Over a robot's electronics bay, the ABS top deck stands on six of these, its underside 107 mm above an aluminium roof plate. A bearer, 6 mm thick and 24 mm deep, runs along the deck's underside right over each one and must rest on it. Below, on the same axis, the roof plate has a 4.5 mm hole, where either an M4 screw or a loose M4 locating peg enters; the deck comes off for repairs, a leaning hand can put 200 N on a single support, and 200 robots a year take 1,200.

The part must touch two things at once: the deck's underside and the bearer that hangs below it. So it is a round bar, 107 mm long, with a slot across its top, 6.2 mm wide and 24.1 mm deep. The bearer sits on the slot's floor, and the two cheeks, each 6.9 mm thick at the middle, reach up to the deck and keep the bearer upright.

ABS bonds to the ABS deck and bearer, so the pillars lift off with the deck. A diameter of 20 mm gives the cheeks their bond area; 200 N press with under 2 MPa, even if only the bearer rests on it.

In the foot a 5 mm hole, 14 mm deep, takes a threaded M4 insert, since bare plastic would wear out with repeated removal. Screw and peg use the same thread, so all six are alike. The bar is faced, chamfered 0.5 mm and drilled on the lathe, then slotted.

The model, in CadQuery:

```python
"""Pillar."""

import cadquery as cq

BOND = 0.1
WALL = 3
TOP_Z = 1008
CHASSIS_Z = 43
CHASSIS_T = 5
CHASSIS_TOP = CHASSIS_Z + CHASSIS_T
ROD_L = 200
YOKE_T = 10
SPACER_L = ROD_L + YOKE_T
PLATE_T = 5
PLATFORM_Z = CHASSIS_TOP + SPACER_L
PLATFORM_TOP = PLATFORM_Z + PLATE_T
POST_L = 630
ROOF_Z = PLATFORM_TOP + POST_L
ROOF_TOP = ROOF_Z + PLATE_T
INSERT_D = 5
INSERT_DEPTH = 14
WEB_T = 6
WEB_H = 24
PILLAR_D = 20
PILLAR_L = TOP_Z - WALL - ROOF_TOP

result = (
    cq.Workplane("XY")
    .circle(PILLAR_D / 2)
    .extrude(PILLAR_L)
    .edges("%CIRCLE")
    .chamfer(0.5)
    .faces("<Z")
    .workplane()
    .hole(INSERT_D, INSERT_DEPTH)
    # it straddles the bearer
    .faces(">Z")
    .workplane()
    .rect(WEB_T + 2 * BOND, 2 * PILLAR_D)
    .cutBlind(-(WEB_H + BOND))
)
```
